Two of these uprights stand at the back of a floor-cleaning robot and carry its push handle and rear covers; at 60 robots a year that makes 120. Heights are from the foot plate on which the post stands. Cross stays, 25 mm square, meet its inner side with their centres at 128, 526 and 607 mm, and a rail of the same size meets its front at 607 mm. The handle's lug sits on the outer side from 475 to 587 mm. A corner cover is held by M5 screws in the front face at 321 and 431 mm. Someone pushing the robot puts 250 N forward on each post, at a height of 834 mm.

Stays and rail are 25 mm square, so the post is too: faces line up; flush edges get a groove weld, the others a plain fillet. It is S235 tube with a 2.5 mm wall, sawn to 620 mm, so that its top is level with the rail and the upper stay.

For strength I assume the worst: this post's foot alone holds back its 250 N, and gives like a hinge. The joint with the rail then takes the full 250 N × 834 mm = 209 Nm, which is 155 MPa on a section of 1.35 cm³, its rounded corners allowed for. At the upper cover hole, in the front wall, the section drops to 1.07 cm³ but the moment to 108 Nm, or 101 MPa. Both are well under the yield of 235 MPa.

The wall is too thin for a useful M5 thread, so the two holes are 7 mm, for blind rivet nuts, through the front wall only.

The part in FreeCAD (millimetres):

```python
"""Rear post."""

import FreeCAD as App
import Part
from FreeCAD import Vector

WALL = 3.5  # formed ABS
ROOF_Z = 1108
NUT_HOLE = 7
NUT_HEAD = 0.6
RAIL_H = 60
RAIL_LOW = 335
FLOOR_T = 3
RAIL_TOP = RAIL_LOW + RAIL_H
FLOOR_Z = RAIL_TOP + FLOOR_T
PILLAR_BRACKETS = (725, 835)
TUBE = 25
TUBE_WALL = 2.5
FOOT_T = 6
STANDOFF_L = 80
POST_TOP = ROOF_Z - WALL - STANDOFF_L - NUT_HEAD


def rounded_bar(width, height, r, length):
    """Centred on z, from 0, with its long edges rounded."""
    bar = Part.makeBox(width, height, length, Vector(-width / 2, -height / 2, 0))
    return bar.makeFillet(r, [e for e in bar.Edges if e.BoundBox.ZLength > length / 2])


def box_tube(width, height, wall, length):
    """Along z from 0."""
    outer = rounded_bar(width, height, 2 * wall, length)
    inner = rounded_bar(width - 2 * wall, height - 2 * wall, wall, length)
    return outer.cut(inner)


POST_LOW = FLOOR_Z + FOOT_T
length = POST_TOP - POST_LOW
holes = [((0, -1, 0), NUT_HOLE, z - POST_LOW) for z in PILLAR_BRACKETS]

tube = box_tube(TUBE, TUBE, TUBE_WALL, length)
for way, d, z in holes:
    tube = tube.cut(Part.makeCylinder(d / 2, TUBE, Vector(0, 0, z), Vector(*way)))

result = tube
Part.show(result)
```
